- Ground runner of a 24 kg spraying quadcopter, one on each side.
- Datum: the runner's middle. Two leg joints grip it at 60 mm to either side, in round seats of 18 mm and 30 mm length.
- Each joint has two pegs, 3 mm across and 20° off level, that enter the runner by 2 mm from opposite sides.
- Three foam sleeves, 88 mm long with a 17 mm bore, are stretched over it: one in the middle and one at each end.
- The aircraft must stand full on a 15° slope. Take its centre of mass as 446 mm up and up to 42 mm off the middle.
- A nose-first landing can put 235 N on one end sleeve.
- Wet stubble, stones, fertiliser.
- Two to a frame, 4,000 a year.

Standing on a 15° slope needs 446 × tan 15° + 42 = 162 mm of runner on each side of the middle. I make it 445 mm long, 222 mm a side, which leaves room for rough ground.

A straight tube does the job, sawn from 18 mm stock with a 3 mm wall. With 235 N at the middle of an end sleeve, 118 mm beyond the joint, the bending is 28 N m. The section modulus is 460 mm³, so the stress is 61 MPa, far below the yield of 6061-T6. Aluminium also dents where a thin composite tube would split on stones.

Two 3.2 mm holes go right through at 60 mm from the middle, and take the joints' pegs with 0.2 mm of play. They lie close to the level of the tube's axis, where bending stress is low. The tube is painted black against fertiliser.

The part in FreeCAD (millimetres):

```python
"""Skid. It runs along x from one end, so the brief's datum, its middle, is at x = 222.5. z is the pegs' direction, 20° off level."""

import FreeCAD as App
import Part
from FreeCAD import Vector

SKID_L = 445
SKID_D = 18
SKID_WALL = 3
LEG_Y = 60
LEG_HOLE = 3.2


def tube(d, wall, length):
    outer = Part.makeCylinder(d / 2, length, Vector(0, 0, 0), Vector(1, 0, 0))
    inner = Part.makeCylinder(d / 2 - wall, length, Vector(0, 0, 0), Vector(1, 0, 0))
    part = outer.cut(inner)
    # turn the seams to the side, clear of holes along z
    part.rotate(Vector(0, 0, 0), Vector(1, 0, 0), 90)
    return part


skid = tube(SKID_D, SKID_WALL, SKID_L)
for side in (1, -1):
    hole = Part.makeCylinder(LEG_HOLE / 2, 2 * SKID_D, Vector(SKID_L / 2 + side * LEG_Y, 0, -SKID_D))
    skid = skid.cut(hole)

result = skid
Part.show(result)
```
